In a robot's shoulder joint, a thin steel reducer cup drives an output hub. This part sits between them, and also holds the inner ring of the joint's bearing on the hub.

Sizes from the hub's end face, z 0, on the joint's axis, mm:

- Hub: six M4 threads on a 19 circle from 0°; two 3 mm pins on a 21.5 circle, at 90° and 270°.
- Bearing: inner ring 30 bore, 41.6 outside, its end at z 2, plus 0.01 to 0.02 for clamping, which a shim chosen for under the ring sets; the outer ring, which stands still, begins at 42.6.
- Cup: its floor's boss rests at z 4.5, is 27.2 across and 3 thick, with an 11 bore to be centred and the same screw and pin holes. Outside the boss the floor flexes, 0.26 higher.
- Screws are tightened to 4.5 N m.
- Peak torque 28 N m; tilting moment 104 N m.
- 1,000 a year.

Torque first: 4.5 N m gives each M4 about 5.6 kN, and six of them on greasy faces hold 6 x 5,600 x 0.1 x 0.0095 = 32 N m. That is barely above the 28 asked, so the two pins must be able to carry it all: 1.3 kN each. Hence 42CrMo4, turned from quenched and tempered bar, with the pin holes reamed to match hub and cup.

The body lies flat on the hub, so the screws' force passes straight through. It fills the last 2 mm of the bearing's bore. A lip 36.5 across and 2 thick reaches over the inner ring, clamps it by the 0.01 to 0.02 that the shim sets, and stays well clear of the outer one.

The face steps down 0.5 outside the cup's boss, so the flexing floor never touches the lip. A pilot of 10.97, 3 high, centres the cup.

CAD program (build123d, mm):

```python
"""Shoulder clamp ring. The hub's end face, z 0 in the brief, lies at z 9.5 here."""

import math
from functools import cache
from typing import NamedTuple
from build123d import *

CLEARANCE = {2.5: 2.9, 3: 3.4, 4: 4.5, 5: 5.5, 6: 6.6}
LEAD_IN = 0.3
SPIGOT_H = 1.5
CLAMP_RING_T = 4.5
CUP_BORE = 11
CUP_SCREW = 4
CUP_PIN = (3, 12)
MOUNT_RISE = 8.5


class Unit(NamedTuple):
    """A strain wave cup set on a crossed roller bearing."""
    d: float  # of the housing
    bore: float  # on both sides of the bearing's outer ring
    screw: float  # eight hold the housing and clamp that ring
    bolt_r: float
    bearing: tuple  # bore, outside, width
    rollers: tuple  # pitch circle, diameter
    seal: tuple
    hub_shoulder_d: float
    hub_screw: float
    hub_bolt_r: float
    cup_z: float
    cup_boss: tuple  # diameter, thickness
    cup_pcd: float
    cup_pin_pcd: float
    teeth_d: float
    spline_z: tuple
    spline_d: float
    spline_pcd: float
    spline_screws: int
    cable_r: float  # where the trunk cable swings round it

    @property
    def hub_top(self):
        return self.cup_z - CLAMP_RING_T

    @property
    def motor_z(self):
        return self.spline_z[1] + MOUNT_RISE


UNITS = SHOULDER_UNIT, ELBOW_UNIT = (
    Unit(d=72, bore=46, screw=4, bolt_r=31.5, bearing=(30, 55, 10), rollers=(42.1, 3.8), seal=(40, 50, 4), hub_shoulder_d=36.5, hub_screw=5, hub_bolt_r=14.5,
         cup_z=14, cup_boss=(27.2, 3), cup_pcd=19, cup_pin_pcd=21.5, teeth_d=43.18, spline_z=(35.5, 42), spline_d=60, spline_pcd=54, spline_screws=12, cable_r=42),  # set 17
    Unit(d=60, bore=37, screw=3, bolt_r=25, bearing=(25, 41, 8), rollers=(32.7, 3), seal=(32, 42, 4), hub_shoulder_d=29, hub_screw=4, hub_bolt_r=11,
         cup_z=12, cup_boss=(23, 2.4), cup_pcd=17, cup_pin_pcd=18.5, teeth_d=35.56, spline_z=(30.5, 36.5), spline_d=50, spline_pcd=44, spline_screws=6, cable_r=33.5))  # set 14
UP = (0, 0, 1)
AHEAD = (1, 0, 0)
LEFT = (0, 1, 0)
RISING = (Align.CENTER, Align.CENTER, Align.MIN)


def spot(x, y, z, way=UP):
    """A place whose z axis points out of the hole."""
    return Location(Plane((x, y, z), x_dir=LEFT if way[0] else AHEAD, z_dir=way))


def spots(points, z, way=UP):
    return [spot(x, y, z, way) for x, y in points]


def circle_of(r, count, start=0, x=0):
    return [(x + r * math.cos(a := math.radians(start + 360 * k / count)), r * math.sin(a)) for k in range(count)]


def sunk(places, depth):
    return [p * Pos(0, 0, -depth) for p in places]


CUP_SCREWS = {u: spots(circle_of(u.cup_pcd / 2, 6), u.cup_z + u.cup_boss[1]) for u in UNITS}
CUP_PINS = {u: circle_of(u.cup_pin_pcd / 2, 2, 90) for u in UNITS}


def outline(points, plane=Plane.XZ):
    with BuildSketch(plane) as sketch:
        Polygon(*points, align=None)
    return sketch.sketch


def turn(points, mode=Mode.ADD):
    """Revolves a profile of (radius, z) about z."""
    revolve(outline(points), Axis.Z, mode=mode)


def boss(d, z0, z1, points=((0, 0),), mode=Mode.ADD):
    with Locations(*spots(points, z0)):
        Cylinder(d / 2, z1 - z0, align=RISING, mode=mode)


def bore(d, z0, z1, points=((0, 0),)):
    boss(d, z0, z1, points, Mode.SUBTRACT)


@cache
def revolved(*points):
    with BuildPart() as solid:
        turn(points)
    return solid.part


def pattern(tool, places, mode=Mode.SUBTRACT):
    with Locations(*places):
        add(tool, mode=mode)


def drill_point(d, depth):
    return (d / 2, -depth), (0, -depth - 0.3 * d)


def drilled(d, depth, places, blind=False):
    pattern(revolved((0, 0), (d / 2, 0), *(drill_point(d, depth) if blind else ((d / 2, -depth), (0, -depth)))), places)


unit = SHOULDER_UNIT

top, low, lip = unit.cup_z, unit.cup_z - CLAMP_RING_T, SPIGOT_H + unit.bearing[2]
body, shoulder, face, pilot, tip = unit.bearing[0] / 2 - 0.01, unit.hub_shoulder_d / 2, unit.cup_boss[0] / 2, CUP_BORE / 2 - 0.015, top + unit.cup_boss[1]
with BuildPart() as ring:
    turn([(0, low), (body - LEAD_IN, low), (body, low + LEAD_IN), (body, lip), (shoulder, lip), (shoulder, lip + 2), (face, lip + 2),
          (face, top), (pilot, top), (pilot, tip - LEAD_IN), (pilot - LEAD_IN, tip), (0, tip)])
    drilled(CLEARANCE[CUP_SCREW], CLAMP_RING_T, sunk(CUP_SCREWS[unit], unit.cup_boss[1]))
    bore(CUP_PIN[0], low, top, CUP_PINS[unit])

result = ring.part
```
